Two of these rails form the long sides of a cage on top of a field robot, one on the left and one on the right. We need 40 a year.

Each runs level, fore and aft, between two cross tubes of 30 mm outside diameter, 6063 aluminium, whose axes are 609 mm apart and at the rail's own height. The joints are permanent and stiff, and the inside of the rail is closed once they are made.

The rail carries up to 50 N of load anywhere along it. Two people also lift the robot by the rails, which puts up to 250 N on the middle of one. It stands in rain and sun, people hold it with bare hands, and the cage is coated as a whole.

Lifting is the worst case. If the ends gave no help at all, 250 N in the middle of 609 mm would bend the rail with 38 N m. A 30 x 1.5 mm tube has a section modulus of 912 mm³, and the drain hole in the middle leaves about 800 mm³ of it, so it sees 48 MPa. That is safe even for 6063 softened by welding, and 30 mm is a good grip. The same size as the cross tubes makes the joints easy to weld.

The tube is sawn 599 mm long, and both ends are notched to a 30 mm circle, so they sit on the cross tubes all round and need no filler gap. The tips stop 5 mm from the cross tubes' axes, where they would otherwise run out to a thin edge.

A 4 mm hole in the middle of one wall lets hot air out while the second end is welded. It faces down, and drains the tube afterward.

The part in build123d (millimetres):

```python
"""Side rail. It lies along x, with x = 0 on the front cross tube's axis; y points down and z across the robot."""

from functools import cache
from build123d import *

X, Y, Z = Vector(1, 0, 0), Vector(0, 1, 0), Vector(0, 0, 1)
TUBE, TUBE_WALL, COPE_TIP = 30, 1.5, 5
CAGE_X = (-337, 272)
DRAIN = 4


def toward(at, way, across=None):
    """A place whose z axis points along way."""
    return Location(Plane(origin=at, x_dir=across, z_dir=way))


def rods(points, way, diameter, length, mode=Mode.ADD):
    with Locations(*[toward(point, way) for point in points]):
        Cylinder(diameter / 2, length, align=(Align.CENTER, Align.CENTER, Align.MIN), mode=mode)


def holes(points, way, diameter, depth):
    rods(points, way, diameter, depth, Mode.SUBTRACT)


RAIL_LENGTH = CAGE_X[1] - CAGE_X[0]


def tube(start, end, copes=()):
    """A length of tube, notched to sit on tubes that cross it along z."""
    rods([(start, 0, 0)], X, TUBE, end - start)
    holes([(start, 0, 0)], X, TUBE - 2 * TUBE_WALL, end - start)
    for x in copes:
        holes([(x, 0, -TUBE)], Z, TUBE, 2 * TUBE)


@cache
def make_side_rail():
    with BuildPart() as rail:
        tube(COPE_TIP, RAIL_LENGTH - COPE_TIP, (0, RAIL_LENGTH))
        holes([(RAIL_LENGTH / 2, 0, 0)], Y, DRAIN, TUBE)  # vent for welding and drain
    return rail.part


result = make_side_rail()
```
